The elbow motor of a welding robot sticks out of its housing and needs a cover against spatter, dust and splashes, IP54.

Datum: the elbow axis where it meets the housing's flat left face; x forward, z up, depth measured outward. The motor's round encoder, 67 mm across, stands 26 mm out of the face on the axis. The opening round it is 135 across, with posts for the screws. A flush grease plug at x = 66, z = 100 must be covered too, so that its socket stays clean.

M4 threads are at (−68, 0), (0, −68), (91, 95) and (12, 119). A 1 mm gasket, 0.8 when seated, lies between face and cover. The flat face ends 76 mm from the axis below and behind, and above z = 76 it ends at x = −20. Fitters take the cover off to change the motor. Quantity: 2,000 a year.

Only the encoder needs depth, so the cover is a shallow tray with a boss. The tray's top lies 13 mm off the face. The boss is a cone, 116 narrowing to 90 across, and 42 high. Inside, 13 mm remain over the encoder.

The tray's outline starts with a radius of 75 about the axis, which overlaps the 135 mm opening by 7 and stays on the face. From there it reaches up and forward over the grease plug to x = 100 and z = 126. Where it turns up behind, the hollow has its centre at (−32, 89.6), and the whole rim lies on the face. A centre only 3 mm further out, at (−34, 92), would take the outline about 2 mm off the face near x = −23 and z = 76. Less than 1 mm of the 3 mm rim would press the gasket there, too little to count on for IP54. The gasket's designer is asked to give its hollow the same centre.

It is injection moulded in flame-retardant PC-ABS, 3 mm thick, with radii of at least 1.5 mm in the inside corners. The tray's rim has nearly 2° of draft, and the cone releases by itself. At each screw a well open to the nearest edge brings the M4 head down to 3 mm above the rim. The wells need no slides, because they open along the mould's pull.

CAD program (CadQuery, mm):

```python
"""Elbow side cover.

The origin lies on the elbow axis, 85 mm inside the housing's left face; x points forward, y outward and z up.
"""

import math
import cadquery as cq

FORE, AFT, LEFT, UP, DOWN = (1, 0, 0), (-1, 0, 0), (0, 1, 0), (0, 0, 1), (0, 0, -1)

CLEAR = {3: 3.4, 4: 4.5, 5: 5.5, 6: 6.6, 8: 9, 10: 11, 16: 18}
SINK = {3: 6, 4: 8, 5: 10, 6: 11, 8: 15, 10: 18, 16: 32}
COVER_WALL = 3
GASKET_T = 1
GASKET_SEATED = 0.8
COVE = COVER_WALL / 2  # radius of a moulding's inside corners
ELBOW_LEFT = 85
SIDE_COVER, SIDE_COVER_H, SIDE_BOSS, SIDE_BOSS_H = [(0, 0, 75), (86, 78, 14), (84, 112, 14), (0, 112, 14), (-32, 89.6, -20)], 13, (58, 45), 42
SIDE_COVER_M, SIDE_COVER_GRIP = 4, COVER_WALL + GASKET_SEATED
SIDE_COVER_BOLTS = [(-68, 0), (0, -68), (91, 95), (12, 119)]  # (x, z) on the housing's left face


def outline(circles, inset, plane, height):
    """The wire of a band laid anticlockwise round circles (x, y, r); a negative r is a hollow."""
    wire = cq.Workplane(plane).workplane(offset=height)
    circles = [(x, y, r - inset) for x, y, r in circles]
    if len(circles) == 1:
        x, y, r = circles[0]
        return wire.moveTo(x, y).circle(r).val()
    angles = [
        math.atan2(v - y, u - x) - math.acos((r - s) / math.hypot(u - x, v - y))
        for (x, y, r), (u, v, s) in zip(circles, circles[1:] + circles[:1])
    ]
    for k, (x, y, r) in enumerate(circles):
        first = angles[k - 1]
        sweep = (angles[k] - first) % (2 * math.pi) - 2 * math.pi * (r < 0)
        start, middle, end = [
            (x + r * math.cos(first + sweep * t), y + r * math.sin(first + sweep * t)) for t in (0, 0.5, 1)
        ]
        wire = wire.lineTo(*start) if k else wire.moveTo(*start)
        wire = wire.threePointArc(middle, end)
    return wire.close().val()


def slab(circles, levels, plane, low=0, high=0):
    """A body through an outline at levels (height, inset), with the edges of its two end faces rounded."""
    wires = [outline(circles, inset, plane, h) for h, inset in levels]
    body = cq.Workplane(obj=cq.Solid.makeLoft(wires, True))
    for top, radius in ((False, low), (True, high)):
        if radius:
            end = cq.selectors.DirectionMinMaxSelector(plane.zDir, top)
            body = body.faces(end).edges().fillet(radius)
    return body


def blend(body, parts, radius):
    """Round the seam between the parts of a body, except on the rim that the screws hold down."""
    old = cq.Compound.makeCompound([e for part in parts for e in part.edges().vals()])

    def on_seam(edge):
        middle = edge.positionAt(0.5)
        if middle.y <= ELBOW_LEFT + GASKET_T:
            return False
        return cq.Vertex.makeVertex(*middle.toTuple()).distance(old) > 0.001

    return body.edges().filter(on_seam).fillet(radius)


def scallops(cover, ways, wall):
    """Wells round the screws at a cover's rim, each open to one side."""
    r, floor = SINK[SIDE_COVER_M] / 2 + 1 + wall, SIDE_COVER_GRIP - 2 * wall
    for (x, z), out in zip(SIDE_COVER_BOLTS, ways):
        plane = cq.Plane((x, ELBOW_LEFT, z), out, LEFT)
        well = slab([(0, 0, r), (12, 0, r + 2)], [(floor, 0), (floor + 45, -1.5)], plane, low=COVE)
        body = cover.cut(well)
        cover = blend(body, [cover, well], COVE) if wall else body
    return cover


def side_cover_form(wall=0):
    plate = slab(
        SIDE_COVER,
        [(wall - ELBOW_LEFT - SIDE_COVER_H, 0.4 + wall), (-ELBOW_LEFT - GASKET_SEATED, wall)],
        cq.Plane.named("XZ"),
        low=5 - wall,
    )
    boss = slab(
        [(0, 0, SIDE_BOSS[0])],
        [(SIDE_COVER_H - 4, wall), (SIDE_BOSS_H - wall, SIDE_BOSS[0] - SIDE_BOSS[1] + 0.7 * wall)],
        cq.Plane((0, ELBOW_LEFT, 0), FORE, LEFT),
        high=8 - wall,
    )
    cover = blend(plate.union(boss), [plate, boss], COVE + wall)
    return scallops(cover, [AFT, DOWN, FORE, UP], wall)


# Clearance holes through the grip
holes = (
    cq.Workplane("XZ", origin=(0, ELBOW_LEFT - 1, 0))
    .pushPoints(SIDE_COVER_BOLTS)
    .circle(CLEAR[SIDE_COVER_M] / 2)
    .extrude(-(SIDE_COVER_GRIP + 2))
)

cover = side_cover_form().cut(side_cover_form(COVER_WALL)).cut(holes)

result = cover
```
